This is the top cover and bumper of a search coil that a small robot carries ahead of itself.

From the coil's centre, forward positive: the coil reaches 83 mm fore and aft and 88 mm to each side. It is wound on a flat plastic core 4 mm thick, to whose top your piece is glued. Beneath the core lies a foam pad of 170 x 216 mm. Two soldered splices, 12 mm long and 2.4 mm high, sit on the boom 100 mm behind the centre, below the level of the core's top, and need a roof. The robot's own nose is 150 mm behind the centre.

The front will run into stones and walls, with up to about 60 N, which is all that the tracks can grip. The whole head hangs on a thin wooden boom, so every gram counts, and metal would be detected. Yearly need: five.

Foam 10 mm thick is light, soft and invisible to the coil. I cut the outline on the mill, since five pieces a year don't pay for a cutting die.

The front edge bows out to 105 mm from the centre, 22 mm beyond the coil, so foam meets an obstacle before wire does. The rear edge lies 115 mm back and roofs the splices. There the pad is 216 mm wide, as wide as the pad below.

The sides curve in from there to just under 180 mm near the front. They stay more than 89 mm off the middle line, past the coil's 88 mm, so the whole coil is covered. The middle point of each side, UPPER_PAD_WAIST, lies 92 mm off that line. At 74 mm it would save 1.6 g of foam at 30 kg/m3, but the coil's two side runs and parts of its corners would show, by up to 14 mm, and be open to knocks from above. The outline's corners have 2 mm radii. Both faces are flat, because the core already holds the pad clear of wire and splices.

CAD program (build123d, mm):

```python
"""Upper pad. Forward is +x, the coil's centre is at x = 208, y = 0, and the glued underside is at z = 0."""

from build123d import *

UPPER_PAD = 10
UPPER_PAD_REAR, UPPER_PAD_WAIST, UPPER_PAD_FRONT, UPPER_PAD_NOSE = (93, 108), (215, 92), (303, 90), 313  # the sides stay outside the coil, which reaches 88 mm
UP = (0, 0, 1)


def upper_pad_outline():
    flip = lambda p: (p[0], -p[1])
    with BuildSketch() as sketch:
        with BuildLine():
            Line(UPPER_PAD_REAR, flip(UPPER_PAD_REAR))
            ThreePointArc(flip(UPPER_PAD_REAR), flip(UPPER_PAD_WAIST), flip(UPPER_PAD_FRONT))
            ThreePointArc(flip(UPPER_PAD_FRONT), (UPPER_PAD_NOSE, 0), UPPER_PAD_FRONT)
            ThreePointArc(UPPER_PAD_FRONT, UPPER_PAD_WAIST, UPPER_PAD_REAR)
        make_face()
        fillet(sketch.vertices(), 2)
    return sketch.sketch


with BuildPart() as pad:
    extrude(upper_pad_outline(), UPPER_PAD, dir=UP)

result = pad.part
```
